- Job: let reagent up from the bottle into a piston pump, and shut when the piston pushes back. The user unscrews it for cleaning with a simple hand tool.
- Datum: lower face of the pump's valve block, up positive, on the valve's vertical axis.
- Socket in the block: M10 x 1 from 0 to 10 mm, then a smooth 8.6 mm bore from 12 mm to a flat roof at 16 mm. A 3 mm passage leaves the roof 2 mm off the axis.
- A 4 mm ceramic ball closes the valve by its weight. O-rings 7 x 1 are in stock.
- Below hangs a filling tube, 6 mm outside and 5 mm bore, pushed on by hand.
- A vent hole's edge lies 6.3 mm from the axis on the block's face.
- Pressure 1 bar; flow about 0.7 mL/s.
- Water, ethanol, acids, dilute alkalis, solvents; 10 to 30 °C.
- 1,500 a year.

Any of the reagents may wet the valve, so it is PTFE. It is turned in one piece, from hose barb to ball seat, and its hexagon is milled.

The ball sits on a 90° cone, which centres it without wedging, so the flow can lift it easily. It can rise about 1.7 mm to the roof. The 5.2 mm chamber leaves 8.7 mm² round the ball, more than the 4.9 mm² of the 2.5 mm bore.

An O-ring above the thread seals in the smooth bore and keeps reagent out of the thread. Its groove leaves 0.8 mm for the 1 mm cord, a 20% squeeze. Pressure pushes the valve out with only 58 mm² x 0.1 MPa = 5.8 N, which 6 mm of M10 thread carries easily.

The head is 12 mm across, just clear of the vent hole, and takes a deep 10 mm socket. The barb is 5.6 mm, which stretches the tube's 5 mm bore by 0.6 mm.

The part in build123d (millimetres):

```python
"""Inlet valve; z = 0 lies 2 mm above the block's lower face, which the head meets at z = -2."""

from math import radians, tan
from build123d import *

GLAND_W = 1.4
GLAND_DEPTH = 0.8
SPIGOT_H = 2
INLET_ROOF = 14
INLET_APEX = 7.5
INLET_BALL = 4
INLET_BORE, INLET_CHAMBER, INLET_HEAD = 2.5, 5.2, (-8, -SPIGOT_H)
INLET_GLAND = 8.6
INLET_RING_Z = 12
SPANNER, INLET_HEX_L, BARB_D = 10, 3.5, 5.6
INLET = [(2.1, -16), (BARB_D / 2, -13), (BARB_D / 2, -12.5), (2.54, -12.5), (2.54, INLET_HEAD[0]), (6, INLET_HEAD[0]), (6, INLET_HEAD[1]),
         (4.3, INLET_HEAD[1]), (4.3, 0), (5, 0), (5, 6), (INLET_GLAND / 2 - 0.05, 6.7), (INLET_GLAND / 2 - 0.05, INLET_ROOF - 0.3)]
CUT = Mode.SUBTRACT


def peg(d, start, end, draft=0.0):
    """A pin along z, d across at its start, that narrows toward its end by the draft."""
    pin = Plane((0, 0, start), z_dir=(0, 0, end - start))
    length = abs(end - start)
    return Solid.make_cone(d / 2, d / 2 - length * tan(radians(draft)), length, pin) if draft else Solid.make_cylinder(d / 2, length, pin)


def spun(outline, bore=0.0):
    """An outline of (r, z) turned about z, round a plain bore."""
    with BuildPart() as body:
        with BuildSketch(Plane.XZ):
            Polygon((bore / 2, outline[0][1]), *outline, (bore / 2, outline[-1][1]), align=None)
        revolve(axis=Axis.Z)
    return body.part


def make_tube(d, bore, length):
    with BuildPart() as tube:
        with BuildSketch():
            Circle(d / 2)
            Circle(bore / 2, mode=CUT)
        extrude(amount=length)
    return tube.part


def groove(middle, width, root):
    return Pos(Z=middle - width / 2) * make_tube(root + 8, root, width)


with BuildPart() as valve:
    add(spun(INLET, INLET_BORE))
    add(groove(INLET_RING_Z, GLAND_W, INLET_GLAND - 2 * GLAND_DEPTH), mode=CUT)
    mouth = INLET_APEX + INLET_BALL / 2
    add([peg(INLET_CHAMBER, mouth, INLET_ROOF), peg(INLET_BALL, mouth, INLET_APEX + 1, 45)], mode=CUT)
    with BuildSketch(Plane.XY.offset(INLET_HEAD[0])):
        Circle(SPANNER)
        RegularPolygon(SPANNER / 2, 6, major_radius=False, mode=CUT)
    extrude(amount=INLET_HEX_L, mode=CUT)

result = valve.part
```
